Flails hang between pairs of ears on a rotor tube; please design the ear. A rotor has 40, so we need 12,000 a year.

The tube is 88.9 mm in diameter. An M10 bolt, parallel to it and 68 mm from its axis, holds the blades. Their eyes are rounded to a radius of 16 mm and must be free to swing right round the bolt as far as the tube lets them. A 17 mm bush between the ears spaces them, and the bolt clamps ears and bush together.

At 2880 rpm each ear holds 1.4 kN outward. A stone adds shocks of about 3 kN across, at the bolt. The ears are fixed to the tube for good, in four rows, and run in wet grass and grit.

At 12,000 a year the ear should come off the laser finished. It is flat S235, 6.35 mm thick, which welds well to the tube and needs no other operation.

Its head has the blades' own radius of 16 mm round a 10.5 mm hole. Across the hole 1.4 kN gives 1400 / (21.5 × 6.35) = 10 MPa, so the steady pull is no problem. The shock decides the foot: 3 kN acts 23.5 mm above the tube, so the sides spread to a foot about 43 mm wide. Level with the tube's top the ear is 41 mm wide and the bending is 3000 × 23.5 / 1780 = 40 MPa. The weld is correspondingly long.

The foot is cut to the tube's own diameter, so the ear stands upright on it and the weld has no gap to fill. Ear and tube are powder coated together after welding.

The part in CadQuery (millimetres):

```python
"""Lug."""

import math
import cadquery as cq

TAB = 6.35
TUBE_D = 88.9
PIN_R = 68
LUG_R, LUG_FOOT = 16, 44
BLADE_BOLT_D = 10


def polar(length, degrees, start=(0, 0)):
    return (start[0] + length * math.cos(math.radians(degrees)), start[1] + length * math.sin(math.radians(degrees)))


def heading(a, b):
    return math.degrees(math.atan2(b[1] - a[1], b[0] - a[0]))


# The flanks run tangent from the round head to a 2 mm radius at each foot
foot = (LUG_FOOT / 2 - 2, -32)
normal = heading(foot, (0, 0)) - math.degrees(math.acos((2 - LUG_R) / math.hypot(*foot)))
toe_x, toe_y = polar(2, normal, foot)
shoulder_x, shoulder_y = polar(LUG_R, normal)

lug = (
    cq.Workplane("XY")
    .moveTo(toe_x, toe_y)
    .lineTo(shoulder_x, shoulder_y)
    .threePointArc((0, LUG_R), (-shoulder_x, shoulder_y))
    .lineTo(-toe_x, toe_y)
    .close()
    .extrude(TAB)
)

# The tube's saddle takes away the whole foot between the flanks
lug = lug.cut(cq.Workplane("XY").center(0, -PIN_R).circle(TUBE_D / 2).extrude(TAB))
lug = lug.cut(cq.Workplane("XY").circle((BLADE_BOLT_D + 0.5) / 2).extrude(TAB))

result = lug
```
